- A single sheet of the turning core in a small cage motor, 1,300 rpm.
- Stator bore: 42 mm. Peak field in the air gap: 0.6 T.
- Shaft: 12.03 mm, knurled; the core is pressed on.
- Conductors: 18 bars of about 26 mm² each, cast through the finished core under pressure.
- Core: 80 sheets, 40 mm long. Each sheet is turned slightly from the last, 15° over the whole length.
- The outside is ground after casting.
- 320,000 sheets a year.

Pressure casting decides the slots: they are closed. A bridge of 0.55 mm at the rim keeps the metal inside the core and leaves an unbroken surface to grind. It also leaks some flux, which is accepted.

The ground core must be 41.5 mm across for a 0.25 mm air gap. A sheet stamped at that same size would leave nothing to grind: 0.1 mm off each side would open the gap to 0.35 mm and thin the bridge to 0.35 mm. So the sheet is stamped 41.7 mm across, and the bridge comes down to 0.45 mm once ground. Each slot widens from 1.4 mm near the shaft to 4.6 mm outside, before its corners are rounded. That leaves nearly parallel teeth, about 2.45 mm at the narrowest. They carry 7.24 / 2.45 × 0.6 = 1.8 T, which is high and costs some magnetising current.

M400-50A, 0.5 mm thick, is stamped with four 1.5 mm pegs at 8.3 mm radius. So close to the axis, the twist of 0.19° a sheet moves a peg only 0.03 mm, so it still enters the next sheet. The 12 mm bore grips the knurl.

The part in build123d (millimetres):

```python
"""Rotor lamination."""

from build123d import *

SHEET = 0.5
PEG = 1.5
PEG_HEIGHT = 0.25
PEGS = 4
ROTOR_PEGS_OUT = 8.3
STATOR_BORE = 42
AIR_GAP = 0.25
GRINDING_STOCK = 0.1  # a side, taken off after the cage is cast
ROTOR = STATOR_BORE - 2 * AIR_GAP + 2 * GRINDING_STOCK  # as stamped
ROTOR_BORE = 12
BARS = 18
BAR_OUTLINE = [(11, -0.7, 0.6), (20.3, -2.3, 1.8), (20.3, 2.3, 1.8), (11, 0.7, 0.6)]  # x, y, radius


def bore(at, diameter, start, end):
    return Pos(*at, min(start, end)) * Solid.make_cylinder(diameter / 2, abs(end - start))


def rounded_outline(corners):
    """A face from (x, y, radius) corners."""
    with BuildSketch() as sketch:
        Polygon(*[c[:2] for c in corners], align=None)
        for x, y, radius in corners:
            if radius:
                fillet(sketch.vertices().sort_by_distance((x, y, 0))[0], radius)
    return sketch.sketch


def peg_spots(radius, first):
    return [tuple(Vector(radius, 0).rotate(Axis.Z, first + 360 * k / PEGS))[:2] for k in range(PEGS)]


ROTOR_PEGS = peg_spots(ROTOR_PEGS_OUT, 0)


def rotor_outline():
    bar = rounded_outline(BAR_OUTLINE)
    with BuildSketch() as sketch:
        Circle(ROTOR / 2)
        Circle(ROTOR_BORE / 2, mode=Mode.SUBTRACT)
        with PolarLocations(0, BARS):
            add(bar, mode=Mode.SUBTRACT)
    return sketch.sketch


with BuildPart() as lamination:
    extrude(rotor_outline(), amount=SHEET)
    add([bore(at, PEG, SHEET, SHEET + PEG_HEIGHT) for at in ROTOR_PEGS])
    add([bore(at, PEG, 0, PEG_HEIGHT) for at in ROTOR_PEGS], mode=Mode.SUBTRACT)

result = lamination.part
```
